Mains-carrying parts on a power supply's board must be insulated from the earthed steel tray below and beside them, in air up to 70 °C. In mm (x from centre, y from front, z from the tray's underside), the floor's top is at z=0.8, and the board is 71 wide, from y=40, with its underside at z=5. It stands on 4.2 posts at (-22,44.5), (31,44.5), (-31,160), (31,180) and (±31,319.5); the screws at y=160 and 180 are driven from above once the insulation is in place. The cover brings a film down to z=37.45 and slides spring tongues down the sides, which reach in to x=±35.8; a cover screw's tip comes down to z=36.4 at (-32.8,49.6), and an earth washer ends at y=38.5. Output parts behind y=312 need no insulation. 100,000 a year.

Film insulates where there is no room for an air gap. Polycarbonate of V0 grade, 0.25 thick, is cut on a steel-rule die and folded four times into a channel that wraps the board.

It is 71.6 wide outside, which just meets the tongues' reach and leaves 71.1 inside for the 71 board. The sides rise to z = 37.45 and end in flaps folded 7 inward. A free edge at the side would catch the cover's tongues as they come down; a fold lets them slide past.

The sides start at y = 57, behind the cover screw's tip. Ahead of them only a flat apron runs on to y = 39, 0.5 short of the earth washer. The film ends at y = 312, before the last two posts.

Holes of 4.6 pass the other four posts. The flaps are notched, 8 wide, above the posts at y = 160 and 180 for the screwdriver.

The model, in FreeCAD:

```python
"""Liner. Wraps the board. Its flaps fold in under the roof liner, so that the cover's tongues meet no free edge."""

import FreeCAD as App
import Part
from FreeCAD import Vector

REAR_H = 38.5
T = 0.8  # sheet
POSTS = [(-22, 44.5), (31, 44.5), (-31, 160), (31, 180), (-31, 319.5), (31, 319.5)]
LINER_T, LINER_W, LINER_FRONT, LINER_SIDE, LINER_END = 0.25, 71.6, 39, 57, 312
LINER_R, LINER_HOLE, LINER_FLAP, LINER_TOP = 0.5, 4.6, 7, REAR_H - T - LINER_T


def edges_along(shape, axis):
    return [e for e in shape.Edges if abs(e.tangentAt(e.FirstParameter).dot(axis)) > 0.99]


length, height = LINER_END - LINER_SIDE, LINER_TOP - T

# the bent strip: a rounded tube, open between the flaps
inside = Part.makeBox(
    LINER_W - 2 * LINER_T,
    length,
    height - 2 * LINER_T,
    Vector(-LINER_W / 2 + LINER_T, LINER_SIDE, T + LINER_T),
)
inside = inside.makeFillet(LINER_R, edges_along(inside, Vector(0, 1, 0)))
opening_w = LINER_W - LINER_T - 2 * LINER_FLAP
opening = Part.makeBox(
    opening_w, length, 2 * T, Vector(-opening_w / 2, LINER_SIDE, LINER_TOP - T)
)
liner = Part.makeBox(LINER_W, length, height, Vector(-LINER_W / 2, LINER_SIDE, T))
liner = liner.makeFillet(LINER_R + LINER_T, edges_along(liner, Vector(0, 1, 0)))
liner = liner.cut(inside).cut(opening)

# notches for the screwdriver
for x, y in POSTS[2:4]:
    notch = Part.makeBox(7, 8, 2 * T, Vector(x - 7 / 2, y - 8 / 2, LINER_TOP - T))
    notch = notch.makeFillet(1, edges_along(notch, Vector(0, 0, 1)))
    liner = liner.cut(notch)

# the floor runs on in front of the sides
floor_w = LINER_W - 2 * (LINER_R + LINER_T)
floor = Part.makeBox(
    floor_w, LINER_SIDE - LINER_FRONT, LINER_T, Vector(-floor_w / 2, LINER_FRONT, T)
)
front_edges = [
    e
    for e in edges_along(floor, Vector(0, 0, 1))
    if e.CenterOfMass.y < (LINER_FRONT + LINER_SIDE) / 2
]
floor = floor.makeFillet(1, front_edges)
liner = liner.fuse(floor)

holes = [
    Part.makeCylinder(LINER_HOLE / 2, 2 * T, Vector(x, y, 0))
    for x, y in POSTS
    if y < LINER_END
]
result = liner.cut(holes).removeSplitter()
Part.show(result)
```
